This shaft carries the motor rotor in a wheel drive. It turns at 3,000 rpm, with 2.5 N m rated and 5 N m peak, in a sealed dry housing. 240 a year.

Positions along the axis, in mm, from the inner face of bearing A:
- Encoder magnet's holder: shoulder at -39.5, with a spigot 6.05 in diameter and 2.8 long, to be glued into the shaft.
- Brake disc: -25 to -14, D-shaped bore of 12, flat 5.03 from the axis.
- Bearing A (15 x 32 x 9): -9 to 0.
- Rotor: 13 to 38, bore 20, pressed on.
- Bearing B (17 x 35 x 10): 43 to 53.
- Sun gear: 59.5 to 70, same D-shaped bore. Nothing may pass 70.

Rotor and bearings must run true to each other. Everything is fitted from the ends.

Everything slides on from an end, so the diameters fall both ways from one collar. That collar is 22 mm across and fills the 5 mm between rotor and bearing B, locating both. Toward the brake the shaft steps down to 20, 18, 15 and 12 mm; toward the gear, to 17 and 12. The 18 mm step is bearing A's shoulder.

C45 bar is ample: 5 N m puts about 19 MPa of shear in an 11 mm round, the largest that fits inside the flatted stubs. Steps and stubs are turned from both ends. The rotor seat (20.04 mm) and the bearing seats (15.01 and 17.01 mm) are then ground in line, so that they share one axis and hold their press fits. A wheel can't cut a sharp corner, and the bearings' own corners clear a radius of only 0.3 mm, so each of the three seats has a relief 2 mm wide and 0.2 mm deep at its shoulder, where the wheel runs out. The shaft is ground between centres: the gear end has a 60° centre, 4.25 mm across. The brake end's centre is bored away with the magnet holder's pocket, after grinding.

Both stubs measure 11.97 mm, with a milled flat 5 mm from the axis, for a sliding fit in the D bores. A pocket of 6.1 mm, 3 mm deep, takes the magnet holder's spigot with room for glue.

The part in build123d (millimetres):

```python
"""Rotor shaft, along z toward the gear; the inner face of bearing A is at z = 50."""

import math
from build123d import *

TIGHT = 0.02
SEAT = 0.01
BREAK = 0.5
BOND = 0.1                                          # the pocket's size over MAGNET_D; the 6.05 spigot has 0.05 of play in it
SHIELD_Z = 38
STEP_Z = 50
STACK_Z = 63
STACK_END = 88
WALL_Z = 93
RING_Z = 107
PILOT_END = 109
SUN_END = 120
REAR_BEARING, FRONT_BEARING = (15, 32, 9, 20.4), (17, 35, 10, 22.8)     # 6002, 6003: bore, outside, width, inner ring
STUB_D, STUB_FLAT, ROTOR_SEAT, SHAFT_START = 12, 5, 20, 10.5
MAGNET_D = 6
MAGNET_T = 3
UNDERCUT_W, UNDERCUT = 2, 0.2                       # the relief at each ground seat's shoulder: width, depth
CENTRE = (4.25, 2, 3.7)                             # 60 degree centre in the gear end: across, its pilot's diameter, depth
SHAFT_OUT = [(SHAFT_START, STUB_D - 0.03),
             (SHIELD_Z, REAR_BEARING[0] + SEAT), (STEP_Z - UNDERCUT_W, REAR_BEARING[0] + SEAT - 2 * UNDERCUT), (STEP_Z, 18),
             (STACK_Z - 1, ROTOR_SEAT + 2 * TIGHT), (STACK_END - UNDERCUT_W, ROTOR_SEAT + 2 * TIGHT - 2 * UNDERCUT), (STACK_END, 22),
             (WALL_Z, FRONT_BEARING[0] + SEAT - 2 * UNDERCUT), (WALL_Z + UNDERCUT_W, FRONT_BEARING[0] + SEAT),
             (RING_Z - 2, STUB_D - 0.03), SUN_END - 1]
SHAFT_FLATS = [(SHAFT_START, SHIELD_Z - 1), (PILOT_END - 1, SUN_END - 1)]
UP = (0, 0, 1)
RIGHT = (1, 0, 0)
REAR = (0, 1, 0)
BASED = (Align.CENTER, Align.CENTER, Align.MIN)


def at(point, z=UP, x=None):
    """A place whose z (and x) point the given ways."""
    return Location(Plane(origin=point, z_dir=z, x_dir=x or (REAR if abs(Vector(z).X) > 0.9 else RIGHT)))


def outline(points, plane=Plane.XZ):
    with BuildSketch(plane) as sketch:
        with BuildLine():
            Polyline(*points, close=True)
        make_face()
    return sketch.sketch


def contour(steps, inside=False, edge=BREAK):
    """The (radius, z) line of a stepped diameter, with a lead-in on each standing edge."""
    ends = [z for z, _ in steps[1:-1]] + [steps[-1]]
    radii, way, line = [d / 2 for _, d in steps[:-1]], 1 if inside else -1, []
    for k, ((z0, _), z1, r) in enumerate(zip(steps, ends, radii)):
        rise = [way * (radii[n] - r) if 0 <= n < len(radii) else math.inf for n in (k - 1, k + 1)]
        c0, c1 = (min(edge, h) if h > 0.1 else 0 for h in rise)
        line += [(r + way * c0, z0), (r, z0 + c0), (r, z1 - c1), (r + way * c1, z1)]
    return [p for k, p in enumerate(line) if k == 0 or math.dist(p, line[k - 1]) > 1e-6]


def half_section(outside, inside=None, edge=BREAK):
    """What a turned piece is revolved from; a bore that starts inside the piece is blind."""
    line, z0, z1 = contour(outside, edge=edge), outside[0][0], outside[-1]
    if not inside:
        return outline([(0, z0), *line, (0, z1)])
    bore = contour(inside, True, edge)
    if inside[0][0] > z0:
        bore = [(0, z0), (0, inside[0][0]), (inside[0][1] / 2, inside[0][0]), *bore[2:]]
    return outline([*line, *bore[::-1]])


def rod(point, way, d, length, mode=Mode.ADD):
    with Locations(at(point, way)):
        Cylinder(d / 2, length, align=BASED, mode=mode)


def bore(point, way, d, depth):
    rod(point, way, d, depth, Mode.SUBTRACT)


def block(x, y, z, radius=0, mode=Mode.ADD):
    """A box between the given limits, with round upright edges."""
    with BuildSketch(Plane.XY.offset(z[0])) as plan:
        with Locations((sum(x) / 2, sum(y) / 2)):
            RectangleRounded(x[1] - x[0], y[1] - y[0], radius) if radius else Rectangle(x[1] - x[0], y[1] - y[0])
    extrude(plan.sketch, z[1] - z[0], mode=mode)


with BuildPart() as shaft:
    revolve(half_section(SHAFT_OUT), Axis.Z)
    for span in SHAFT_FLATS:
        block((STUB_FLAT, STUB_D), (-STUB_D, STUB_D), span, mode=Mode.SUBTRACT)
    bore((0, 0, SHAFT_START), UP, MAGNET_D + BOND, MAGNET_T)
    end, (across, pilot, depth) = SHAFT_OUT[-1], CENTRE
    cone = (across - pilot) / 2 / math.tan(math.radians(30))
    revolve(outline([(0, end), (across / 2, end), (pilot / 2, end - cone), (pilot / 2, end - depth), (0, end - depth)]), Axis.Z, mode=Mode.SUBTRACT)

result = shaft.part
```
